This piece ties the two rear legs of a commode chair together, holds up the back of the seat, and is the pin on which seat and lid turn. Places are measured from the chair's centre line and from the floor.

- Legs: round, 25.4 mm, upright, axes 240 mm to each side. Saddle spacers keep neighbouring axes 26.4 mm apart.
- Two M6 bolts through each leg, sideways, at heights of 349 and 399 mm. They must also resist sideways racking.
- Hinge axis level at 495 mm. Snap clamps for a 25.4 mm round take up the length from 73 to 108 mm on each side.
- Two M5 screws pass down through it 64 mm to each side and hold rails against its underside.
- No tie across the chair below 420 mm: a toilet bowl passes there.
- Load: normally 500 N down, 1000 N if the user sits on the edge.
- Wet rooms; 20,000 a year.

The bowl forbids a low tie and the hinge wants a straight round bar at 495 mm, so I bend one tube into an inverted U. Its top is the hinge pin; its legs run down beside the chair's legs, where two bolts 50 mm apart hold the corner square.

It is 6063-T6 tube, 25.4 mm outside as the clamps ask, bent soft, drilled, aged, polished and anodised. The polish also suits the clamps that turn on it. The 56 mm bends start 157 mm from the centre, well outside the last clamp.

The wall is 2.5 mm. With 1000 N at mid-span, 1000 × 427/4 = 107 N m over 939 mm³ is 114 MPa, and the section at the M5 holes comes out about the same. Yield is 170 MPa, a margin of 1.5; a 2 mm wall would cut it to about 1.3.

The ends stop 16 mm below the lower bolts.

CAD program (CadQuery, mm):

```python
"""Rear bar."""

import cadquery as cq

TUBE_D, BEND_R = 25.4, 56
BAR_WALL = 2.5
TUBE_R = TUBE_D / 2
LEG_X = 240
SPACER_WAIST = 1
TUBE_PITCH = TUBE_D + SPACER_WAIST
BAR_X, BAR_Z, BAR_END_Z = LEG_X - TUBE_PITCH, 495, 333
BOLT_PITCH = 50
BAR_BOLT_Z = [349 + k * BOLT_PITCH for k in (0, 1)]
M6_HOLE = 6.6
M5_HOLE = 5.5
RAIL_REAR_X = 64
SIDES = (-1, 1)

path = (
    cq.Workplane("XZ")
    .moveTo(-BAR_X, BAR_END_Z)
    .lineTo(-BAR_X, BAR_Z - BEND_R)
    .tangentArcPoint((BEND_R, BEND_R))
    .lineTo(BAR_X - BEND_R, BAR_Z)
    .tangentArcPoint((BEND_R, -BEND_R))
    .lineTo(BAR_X, BAR_END_Z)
)

tube = (
    cq.Workplane("XY", origin=(-BAR_X, 0, BAR_END_Z))
    .circle(TUBE_R)
    .circle(TUBE_R - BAR_WALL)
    .sweep(path)
)

# Bolt holes across both legs
bolt_holes = (
    cq.Workplane("YZ")
    .pushPoints([(0, z) for z in BAR_BOLT_Z])
    .circle(M6_HOLE / 2)
    .extrude(BAR_X + TUBE_D, both=True)
)

# Rail holes down through the top of the bar
rail_holes = (
    cq.Workplane("XY")
    .pushPoints([(s * RAIL_REAR_X, 0) for s in SIDES])
    .circle(M5_HOLE / 2)
    .extrude(BAR_Z + TUBE_D)
)

result = tube.cut(bolt_holes).cut(rail_holes)
```
